- First gear of a linear actuator's drive, fixed on the motor's shaft.
- Shaft: 2.3 mm across, plain, ending 12 mm from the motor's mounting face, which is the datum.
- Mating wheel: acetal, module 0.5, 34 teeth, 20° pressure angle, profile shift -0.3. Centre distance 11.25 mm; its teeth lie 8.7 to 11.7 mm from the datum.
- Motor screw heads reach 3.6 mm from the datum, and the motor's boss, 10 mm across, reaches 2 mm. Apart from the boss and the wheel, a radius of 4 mm round the shaft is free.
- Speed 6000 rpm, both directions; stall torque 32 mNm. Greased, indoors, 5 to 40 °C.
- 5,000 a year.

The centre distance fixes the count: 2 x 11.25 / 0.5 - 34 = 11 teeth. So few teeth would be undercut, and a profile shift of +0.3 thickens their roots. It balances the wheel's -0.3, so the centre distance stays standard. Each tooth is thinned by 0.06 mm for backlash.

I make it in free-cutting brass: it hobs cleanly and runs well against acetal. At stall the tooth force is 32 / 2.75 = 11.6 N.

The shaft has no flat, so the pinion is pressed on. The bore is 2.28 mm, 0.02 mm under the shaft, and 1.1 mm of brass remains below the tooth roots to hold that grip. The wheel is only 3 mm wide, but the pinion is 6 mm long, which doubles the grip. Flush with the shaft's end, it covers the wheel and stays 2.4 mm clear of the screw heads. There is no shoulder, so the hob can run straight through.

The part in CadQuery (millimetres):

```python
"""Motor pinion. z = 0 is its end toward the motor, 6 mm from the motor's mounting face."""

from math import acos, cos, pi, radians, sin, tan
import cadquery as cq

SHIFT, BACKLASH, PRESSURE_ANGLE = 0.3, 0.06, 20
PINIONS = [(0.5, 11, SHIFT), (0.5, 12, SHIFT), (0.6, 12, SHIFT)]
MOTOR_PINION_L, MOTOR_PINION_BORE = 6, 2.28


def polar(radius, angle, centre=(0, 0)):
    return centre[0] + radius * cos(angle), centre[1] + radius * sin(angle)


def tip_radius(module, count, shift):
    return module * (count / 2 + 1 + shift)


def teeth(module, count, shift):
    """Involute outline with a tooth on +x."""
    alpha, tip = radians(PRESSURE_ANGLE), tip_radius(module, count, shift)
    root, base = tip - 2.25 * module, module * count / 2 * cos(alpha)
    thick = (pi / 2 + 2 * shift * tan(alpha) - BACKLASH / module) / count + tan(alpha) - alpha
    radii = [root + (tip - root) * i / 6 for i in range(7)]
    flank = [(r, thick - tan(roll) + roll) for r in radii for roll in [acos(min(1, base / r))]]
    outline = cq.Workplane("XY").moveTo(*polar(root, -flank[0][1]))
    for i in range(count):
        middle, pitch = 2 * pi * i / count, 2 * pi / count
        rise = [polar(r, middle - half) for r, half in flank]
        fall = [polar(r, middle + half) for r, half in reversed(flank)]
        outline = (
            outline.spline(rise[1:], includeCurrent=True)
            .threePointArc(polar(tip, middle), fall[0])
            .spline(fall[1:], includeCurrent=True)
            .threePointArc(polar(root, middle + pitch / 2), polar(root, middle + pitch - flank[0][1]))
        )
    return outline.close()


result = (
    teeth(*PINIONS[0])
    .extrude(MOTOR_PINION_L)
    .faces(">Z")
    .workplane(origin=(0, 0, 0))
    .hole(MOTOR_PINION_BORE)
)
```
